- Job: carries a rubber contact strip and its backing rail round three sides of a truck's standing platform, and joins them to the mounting straps.
- Datum: middle of the platform's rear face; x forward, y sideways.
- Platform and body: 690 mm wide, rear corners R85.
- Backing rail, below: outer face at x = -7 and y = ±385, corners R65, ends at x = 542. Its top is level with this part's underside.
- Straps, above: one at x = -10 to 0, y = ±176; one each side at y = 346 to 356, x = 158 to 542.
- The rubber's back bears on the rail and on this part's outer edge, 42 mm high in all, of which the rail takes 36.
- Load: the rubber's squeeze when the truck touches something at 0.1 m/s, and about 3 kg of rubber and rail.
- Indoors, dry. 300 a year.

The part has to bridge from the straps to the rail and hold the rail's curve true. I cut it as one flat U from 6 mm S355 plate by laser. A strip bent on edge would be hard to keep flat, and separate pieces would need joints in the corners.

The outer edge follows the rail's outer face, R65 corners included, so the rubber gets one continuous back: 36 mm of rail plus 6 mm of plate make its 42.

The inner edge runs at y = ±346, level with the side straps' inner faces and 1 mm off the body. Each side is therefore 39 mm wide. At the rear the rail stands close to the platform, so only 6.5 mm is left, with 0.5 mm of clearance. The rear strap is welded on top there and stiffens the middle 352 mm. Both ends stop at x = 542 with the rail.

The part in FreeCAD (millimetres):

```python
"""Bumper flange. The platform's rear face, the brief's datum, lies at x = -998 here; z = 0 is the underside."""

import math
import FreeCAD as App
import Part
from FreeCAD import Vector

HALF = 345  # half the body's width
TRAY_X = -998
TRAY_R = 85
BUMPER_X = -1035
BUMPER_HALF = 415
BUMPER_R = 95
BUMPER_END = -456
BUMPER_W = 30
FLANGE_T = 6
EDGE_RAIL_T = 3
STRAP_SHIM = 1


def path(corners):
    """Straight lines through corners (x, y) or (x, y, radius)."""
    points, edges, ends = [Vector(c[0], c[1], 0) for c in corners], [], []
    for k, (c, p) in enumerate(zip(corners, points)):
        if len(c) < 3:
            ends.append((p, None, p))
            continue
        a, b = (points[k - 1] - p).normalize(), (points[(k + 1) % len(points)] - p).normalize()
        half = a.getAngle(b) / 2
        back = c[2] / math.tan(half)
        ends.append((p + a * back, p + (a + b).normalize() * (c[2] / math.sin(half) - c[2]), p + b * back))
    for k, (start, middle, end) in enumerate(ends):
        if middle is not None:
            edges.append(Part.Arc(start, middle, end).toShape())
        following = ends[(k + 1) % len(ends)][0]
        if (following - end).Length > 1e-6:
            edges.append(Part.LineSegment(end, following).toShape())
    return Part.Wire(edges)


def u_band(end, back, half, r, t):
    """A strip bent to a U in plan; r is its outer radius."""
    return [(end, half), (back, half, r), (back, -half, r), (end, -half), (end, t - half), (back + t, t - half, r - t), (back + t, half - t, r - t), (end, half - t)]


def edge_rail_plan():
    return u_band(BUMPER_END, BUMPER_X + BUMPER_W, BUMPER_HALF - BUMPER_W, BUMPER_R - BUMPER_W, EDGE_RAIL_T)


inner = u_band(BUMPER_END, TRAY_X - 0.5, HALF + STRAP_SHIM, TRAY_R + STRAP_SHIM, 1)[:4]
flange = Part.Face(path(edge_rail_plan()[:4] + inner[::-1])).extrude(Vector(0, 0, FLANGE_T))

result = flange
Part.show(result)
```
